On a foam rudder 7 mm thick between two flat seats, a control lever on one face is pushed and pulled by up to 19 N at 14 mm above its seat, and this part on the other face receives the lever's two screws. Measured from the hinge line, the screws are 10 and 19 mm aft and 4 mm to one side of the rod's line, in 4.7 mm holes through the foam; they are 2.2 mm tapping screws that reach 5 mm below the lever's seat, and each may be pulled with 30 N. This part's own seat is 17.6 × 9.3 mm: it runs from 5.7 to 23.3 mm aft of the hinge line, and from 7.8 mm on the screws' side of the rod's line to 1.5 mm on the other. The part works outdoors, and 20,000 are made a year.

If the screws squeezed the foam, it would creep and the lever would work loose. So two bosses stand up 7 mm through the holes and meet the lever, and the screws draw plastic against plastic. The bosses are 4.5 mm across at the foot and 4.3 mm at the end, which slips into the foam and gives draft.

PA6, injection moulded, takes a tapping screw without splitting. The pilot hole is 1.9 mm where the screw enters and narrows to 1.7 mm, so it starts easily and bites harder as it goes in. The hole runs right through, so core pins form it from end to end.

The plate is 17 × 8.7 mm and fills the seat with 0.3 mm to spare all round, which stops it turning. At 1.6 mm thick it is stiff enough to spread 30 N per screw over the foam between and around the bosses.

The model, in FreeCAD:

```python
"""Horn backplate."""

import FreeCAD as App
import Part
from FreeCAD import Vector

RUDDER_SEAT = 3.5
HORN_SCREWS, HORN_PAD = [(10, 4), (19, 4)], (6, 23, -1.2, 7.5)
BOSS_D = 4.4
BOSS_PILOT = 1.8
BACKPLATE = 1.6


def bosses(spots, length):
    """Bosses that stand up from Z = 0 through the foam, with pilot holes for 2.2 mm tapping screws."""
    outside = [Part.makeCone(BOSS_D / 2 + 0.05, BOSS_D / 2 - 0.05, length, Vector(x, y, 0)) for x, y in spots]
    return outside, [Part.makeCone(BOSS_PILOT / 2 - 0.06, BOSS_PILOT / 2 + 0.05, length + BACKPLATE, Vector(x, y, -BACKPLATE)) for x, y in spots]


def horn_pad():
    x0, x1, y0, y1 = HORN_PAD
    pad = Part.makeBox(x1 - x0, y1 - y0, BACKPLATE, Vector(x0, y0, -BACKPLATE))
    corners = [e for e in pad.Edges if e.BoundBox.ZLength > BACKPLATE / 2]
    return pad.makeFillet(1.5, corners)


outside, pilots = bosses(HORN_SCREWS, 2 * RUDDER_SEAT)
plate = horn_pad().fuse(outside).removeSplitter()
plate = plate.cut(pilots)

result = plate
Part.show(result)
```
